An undriven, steered wheel of a robot needs a rotating hub, 600 a year. Distances run outboard along the axle from the steering axis. Two bearings with 20 mm bores fill 14 to 42 mm, including a 4 mm spacer, and an M20 × 1 ring nut, 7.4 mm thick, clamps them from the inboard end. The fixed bearing carrier ends at 48 mm. The wheel's mounting face lies at 59 mm; it has a 40 mm centre bore and four holes for M10 screws on an 86 mm circle, and the screws reach 10 mm past that face. The tyre's middle is at 60 mm and its radius is 162 mm. It carries 390 N, with 310 N sideways at the ground in hard turns. Salt water is possible.

The side force sets the spindle: 310 N at 162 mm gives 50 N m, and the wheel load adds about 9 at the outer bearing. On a 20 mm diameter that is about 76 MPa, comfortable for C45, so no alloy steel is needed.

I turn spindle and flange from one piece, in two set-ups, so no joint between them can work loose. The seat is 20.012 mm, a light press fit, and ends at a 26 mm shoulder. Inboard of it come a relief and the M20 × 1 thread.

The flange is 106 mm across and 10 mm thick, which gives the M10 screws their full 10 mm of thread and leaves 1 mm to the carrier. A 39.9 mm pilot, 5 mm long, centres the wheel. Zinc plating guards against rust.

The part in CadQuery (millimetres):

```python
"""Front hub."""

import cadquery as cq

TRACK = 600
DISC_Z = -1
CENTRE_BORE = 40
WHEEL_PCD, WHEEL_BOLTS = 86, 4
KINGPIN_X = 240
BEARING = (20, 42, 12, 27)  # 7004-B-2RS, a pair back to back: bore, outside, width, inner ring
BEARING_Z, BEARING_GAP, SEAT_PRESS = 14, 4, 0.012  # the shafts' seats are m5
BEARING_END = BEARING_Z + 2 * BEARING[2] + BEARING_GAP
HUB_FACE, HUB_FLANGE_D, HUB_FLANGE_T, HUB_PILOT = TRACK / 2 + DISC_Z - KINGPIN_X, 106, 10, 5
HUB_END = 5
STUB_D = 16
STUB_END = -13
CROSS_X = (115, 214)
YOKE_PIN = 21


def hub_spindle(driven):
    """The hub's inboard side, from its tip to the flange's rim: drive stub, M20 x 1 thread, relief, bearing seat and shoulder."""
    r, seat, back = BEARING[0] / 2, (BEARING[0] + SEAT_PRESS) / 2, HUB_FACE - HUB_FLANGE_T
    stub = [(STUB_D / 2 - 1, STUB_END), (STUB_D / 2 - 0.01, STUB_END + 1), (STUB_D / 2 - 0.01, HUB_END)] * driven
    return [*stub, (r - 0.8, HUB_END), (r, HUB_END + 0.8), (r, BEARING_Z), (r - 0.8, BEARING_Z), (r - 0.8, BEARING_Z + 2), (seat, BEARING_Z + 2),
            (seat, BEARING_END), (13, BEARING_END), (13, back - 3), (16, back), (HUB_FLANGE_D / 2 - 0.5, back), (HUB_FLANGE_D / 2, back + 0.5)]


def hub_front():
    """The hub's outboard side, from the wheel's pilot to the flange's rim."""
    pilot = CENTRE_BORE / 2 - 0.05
    return [(pilot - 1, HUB_FACE + HUB_PILOT), (pilot, HUB_FACE + HUB_PILOT - 1), (pilot, HUB_FACE), (HUB_FLANGE_D / 2 - 0.5, HUB_FACE), (HUB_FLANGE_D / 2, HUB_FACE - 0.5)]


driven = False

edge = hub_spindle(driven) + hub_front()[::-1]
part = (
    cq.Workplane("XZ")
    .polyline([(0, edge[0][1]), *edge, (0, edge[-1][1])])
    .close()
    .revolve(360, (0, 0), (0, 1))
    .copyWorkplane(cq.Workplane("XY", origin=(0, 0, HUB_FACE)))
    .polarArray(WHEEL_PCD / 2, 0, 360, WHEEL_BOLTS)
    .hole(10)
)
if driven:
    cross_hole = cq.Workplane("YZ", origin=(0, 0, CROSS_X[1] + YOKE_PIN - KINGPIN_X)).circle(6 / 2).extrude(STUB_D, both=True)
    part = part.cut(cross_hole)

result = part
```
